The deck houses a robotic mower's blades and carries their motor. 20,000 a year.

Datum: spindle axis at blade height; x rearward, y right, z up.
- Blades sweep 105 mm radius.
- Motor face at z 31: 36 mm pilot, four M4 screws on a 48 mm circle. A sealed bell, 82 mm across, covers it, with three screws at 44 mm radius, one straight ahead.
- Two 8 mm pins along y, at x 54, z 53 and 93. Link eyes leave 30 mm between them, centred on y −19.5.
- Three 4 mm guard rods under the right side end at (±88, 76), (±77.5, 87) and (±63, 98).
- The castor sweeps 66 mm round (−150, −100).
- A screwdriver must pass upward at (−138, −24).
- Grass enters from ahead; fingers must not. Low obstacles must lift the deck.
- Push from ahead: 120 N at the rim.

A round bowl follows the blades closely: about 4 mm of air outside their tips. It is 3 mm glass-filled PP, which takes stones and never rusts. One mould makes bowl, motor seat, comb and link tower.

Ahead, the wall is cut into a comb. Its gaps are 3.3 mm at the top and 3.8 mm below. Gaps of 8 mm would let in more grass, but a child's finger too, and the blade tips pass only 7 mm behind the outer face of the short teeth. So near the blades, ISO 13857 allows slots of 4 mm at most. Before the deck is made, it must be tried whether enough grass still enters. The long teeth slope at 30° from the rim up to 22 mm, so an obstacle pushes the deck up. Towards the castor the teeth stay short, to keep out of its sweep. The screwdriver's notch must stay wider, up to 12 mm, and lets a finger in. It ends 140 − 6 − 105 = 29 mm ahead of the blade tips, where ISO 13857 asks for at least 80 mm, so it can't count as a guard: the teeth behind it stand whole, with the same gaps of less than 4 mm. It also needs a finger test, from above and round under the teeth.

The tower is a hollow box with walls of about 2.5 mm between the link eyes. With 120 N at the rim, 57 mm under the lower pin, the upper pin takes 120 × 57 / 40 = 171 N. That bends the tower with about 5 MPa.

Six bosses outside the wall hold the rods. A groove under the motor's face takes a seal.

The model, in CadQuery:

```python
"""Deck, drawn about the spindle with z = 0 at the blades.

MOUNTS, SPINDLE, CUT_Z, PIVOT_X, PIVOT_Z and LINK_Y are places on the mower, measured from the lawn under the middle of its drive axle.
"""

import math
import cadquery as cq

WALL = 3.0
COVE, THIN_COVE, RIB_COVE = 1.5, 1.2, 0.8  # radii of inside corners: between full walls, between thin ones, and at the roots of ribs
SHUT_OFF = 3.2  # lean of the deck's wall, where the mould's halves shut on each other
MOUNTS = [(-360, 76), (118, 96)]  # rubber posts that carry the shell
GLAND = 0.775  # depth of an O-ring's groove, as a share of its cord
GLAND_DRAFT = 3
PILOT = 3.3  # for 4.2 tapping screws
CLEAR = 4.6
BOSS_D = 8.4
PIN_D = 8
CUT_Z = 60
SPINDLE = (-222, 100)
PIVOT_X = -68
PIVOT_Z = (113, 153)
LINK_L = 100
LINK_Y = 80.5
LINK_W = 46
EYE_W = 8
DECK_R, DECK_RIM = 112.5, -4
MOUTH_Z = 8
COMB_PITCH, COMB_TOOTH, COMB_SLOTS = 6.3, 3.0, range(-11, 11)  # the gaps widen from 3.3 to 3.8 at the rim; over 4 they would let a finger reach the blades
RAMP = (158, 22, -22, 66)  # radius and height of its tip, y of its first and last tooth
PLATFORM_Z = 31
BELL_SCREW_R = 44
MOTOR_SEAL = (55, 1.5)  # O-ring under the blade motor, outside its screws
BLADE_MOTOR_PCD = 48
ROD_D = 4
ROD_Z = -8
ROD_BEND = 6
ROD_BOSS_TOP, ROD_SEAT = 16.5, 12
RODS = [(88, 76), (77.5, 87), (63, 98)]  # half length, and distance from the spindle


def drafted(x0, x1, y0, y1, z0, z1, grow=0.0, draft=0.5, r=0.0):
    """An oblong extruded from z0 to z1, where it is smaller by the draft."""

    def outline(grow):
        sketch = cq.Sketch().rect(x1 - x0 + 2 * grow, y1 - y0 + 2 * grow)
        return sketch.vertices().fillet(r + grow) if r else sketch

    end = outline(grow - abs(z1 - z0) * math.tan(math.radians(draft)))
    return (
        cq.Workplane("XY", origin=((x0 + x1) / 2, (y0 + y1) / 2, z0))
        .placeSketch(outline(grow), end.moved(cq.Location(cq.Vector(0, 0, z1 - z0))))
        .loft(ruled=True)
    )


def turned(profile):
    """A profile of corners (diameter, height) revolved about the z axis."""
    return cq.Workplane("XZ").polyline([(d / 2, z) for d, z in profile]).close().revolve(360, (0, 0, 0), (0, 1, 0))


def peg(d, length, draft=0.5):
    """A boss or a core pin: d across at its start, and smaller by the draft at its end."""
    return turned([(0, 0), (d, 0), (d - 2 * abs(length) * math.tan(math.radians(draft)), length), (0, length)])


def placed(piece, places):
    """Copies of a piece at the points of a workplane."""
    return places.eachpoint(lambda loc: piece.val().moved(loc))


TOWER_X, TOWER_Y = PIVOT_X - LINK_L - SPINDLE[0], LINK_Y - SPINDLE[1]  # the deck's pivots, from the spindle


def bowl(wall):
    low, lean = DECK_RIM - bool(wall), (16 - DECK_RIM) * math.tan(math.radians(SHUT_OFF))
    corners = [
        (0, low, 0),
        (DECK_R - wall, low, 0),
        (DECK_R - lean - wall, 16 - wall, 7 - wall),
        (42 - wall, 22 - wall, COVE + wall),
        (40 - wall, PLATFORM_Z - wall, 1),
        (0, PLATFORM_Z - wall, 0),
    ]
    profile = cq.Wire.makePolygon([cq.Vector(x, 0, z) for x, z, _ in corners], close=True)
    for x, z, r in corners:
        if r:
            spot = cq.Vector(x, 0, z)
            corner = min(profile.Vertices(), key=lambda v: (v.Center() - spot).Length)
            profile = profile.fillet2D(r, [corner])
    return cq.Workplane("XZ").add(profile).toPending().revolve(360, (0, 0, 0), (0, 1, 0))


def deck_body(wall):
    """Bowl, motor platform and the tower for the links, drawn about the spindle with z = 0 at the blades."""
    half, top = LINK_W / 2 - EYE_W - 0.3, PIVOT_Z[1] - CUT_Z + 9 - wall
    tower = drafted(TOWER_X - 11, TOWER_X + 11, TOWER_Y - half, TOWER_Y + half, top, 10, -0.6 - wall * 0.85, -0.6, 4)
    if wall:
        tower = tower.faces(">Z").edges().fillet(RIB_COVE)
    return bowl(wall).union(tower)


def comb_slots():
    """The ways by which the grass comes in; their roof bends it down toward the blades."""
    r, tip = RAMP[:2]
    roof = turned([(0, -10), (2 * r + 4, -10), (2 * r + 4, tip + 2.5), (2 * DECK_R - 2, MOUTH_Z), (0, MOUTH_Z)])
    half = (COMB_PITCH - COMB_TOOTH) / 2
    slots = []
    for y in (k * COMB_PITCH for k in COMB_SLOTS):
        slot = (
            drafted(-r - 10, -60, y - half, y + half, tip + 4, DECK_RIM - 1, draft=-0.5)
            .intersect(roof)
            .edges()
            .filter(lambda e: e.Center().z > MOUTH_Z - 0.1 and abs(e.tangentAt(0.5).x) > 0.7)
            .fillet(THIN_COVE)
        )
        slots.append(slot.val())
    return cq.Workplane("XY").newObject(slots)


def ramp(profile):
    r, _, first, last = RAMP
    return turned(profile).intersect(drafted(-r - 5, -60, first - 2.6, last + 1.6, DECK_RIM - 6, PLATFORM_Z))


def deck_room():
    r, tip = RAMP[:2]
    return (
        deck_body(WALL)
        .union(ramp([(2 * DECK_R + 2, DECK_RIM - 1), (2 * DECK_R + 2, DECK_RIM), (2 * r + 0.4, tip), (2 * r + 0.4, DECK_RIM - 1)]))
        .union(comb_slots())
    )


def rod_hole():
    """Seat for a guard rod, opened out at the mouth for its bend."""
    bend = ROD_Z + ROD_BEND - DECK_RIM
    top = ROD_BOSS_TOP - DECK_RIM
    seat_d, top_d = ROD_D - 0.03, ROD_D + 0.4
    return turned([
        (0, 0),
        (ROD_D + 2, 0),
        (ROD_D + 2 - 2 * bend * math.tan(math.radians(22)), bend),
        (seat_d, bend),
        (seat_d, ROD_SEAT),
        (top_d - 2 * (top - ROD_SEAT) * math.tan(math.radians(1)), ROD_SEAT),
        (top_d, top),
        (0, top),
    ])


def deck_pin_hole(z, length=40):
    """A cored hole along y for a pin, with a lead-in."""
    d, mouth = PIN_D + 0.15, 20 + LINK_W / 2 - EYE_W - 1.5
    return (
        turned([(0, 0), (d, 0), (d, mouth), (d + 3, mouth + 1.5), (d + 3, length), (0, length)])
        .rotate((0, 0, 0), (1, 0, 0), -90)
        .translate((TOWER_X, TOWER_Y - 20, z - CUT_Z))
    )


def apron():
    """The wedge that the comb's long teeth are cored from."""
    r, tip = RAMP[:2]
    return ramp([(2 * DECK_R - 4, DECK_RIM), (2 * r, DECK_RIM), (2 * r - 0.6, tip + 4.8), (2 * DECK_R - 4, MOUTH_Z + 2.8)])


def driver_way():
    """Through the comb, for the driver on its way to the shell's post."""
    return peg(13.6, -PLATFORM_Z, 4.5).translate((MOUNTS[0][0] - SPINDLE[0], MOUNTS[0][1] - SPINDLE[1], PLATFORM_Z))


def o_ring_groove(inner, cord=2):
    """Down from a face at z = 0, with drafted flanks; it squeezes the ring by 22%."""
    small, large, depth = inner - 0.2 * cord, inner + 2.5 * cord, GLAND * cord
    flare = 2 * depth * math.tan(math.radians(GLAND_DRAFT))
    return turned([(small - flare, 0), (large + flare, 0), (large, -depth), (small, -depth)])


bell_screws = cq.Workplane("XY", origin=(0, 0, PLATFORM_Z)).polarArray(BELL_SCREW_R, 60, 360, 3, rotate=False)
rod_seats = cq.Workplane("XY", origin=(0, 0, DECK_RIM)).pushPoints([(side * x, y) for x, y in RODS for side in (1, -1)])

# the tower's foot
deck = (
    deck_body(0)
    .edges(cq.selectors.BoxSelector((TOWER_X - 13, TOWER_Y - 17, 18), (TOWER_X + 13, TOWER_Y + 17, 23)))
    .fillet(THIN_COVE)
)

deck = deck.union(placed(peg(BOSS_D, -12, -0.55), bell_screws))
deck = deck.union(placed(peg(9.4, ROD_BOSS_TOP - DECK_RIM), rod_seats))
deck = deck.union(apron())

rib = (
    cq.Workplane("XZ")
    .polyline([(39, 20), (39, 26), (104, 16.5), (104, 14.5)])
    .close()
    .extrude(2, both=True)
    .intersect(drafted(35, 110, -1.1, 1.1, 12, 28))
)
for a in (25, 90, 135, 205, 245):
    deck = deck.union(rib.rotate((0, 0, 0), (0, 0, 1), a))

deck = deck.cut(deck_room())

# screw holes with a lead-in
pilot_end = PILOT - 2 * (10.5 - 0.3) * math.tan(math.radians(0.55))
pilot = turned([(0, 0.2), (PILOT + 1, 0.2), (PILOT, -0.3), (pilot_end, -10.5), (0, -10.5)])
deck = deck.cut(placed(pilot, bell_screws))

deck = deck.cut(placed(rod_hole(), rod_seats))

motor_holes = (
    cq.Workplane("XY", origin=(0, 0, PLATFORM_Z - WALL))
    .circle(36.1 / 2)
    .polarArray(BLADE_MOTOR_PCD / 2, 45, 360, 4)
    .circle(CLEAR / 2)
    .extrude(WALL)
)
deck = deck.cut(motor_holes)

for z in PIVOT_Z:
    deck = deck.cut(deck_pin_hole(z))

deck = deck.cut(driver_way())
deck = deck.cut(o_ring_groove(*MOTOR_SEAL).translate((0, 0, PLATFORM_Z)))

result = deck
```
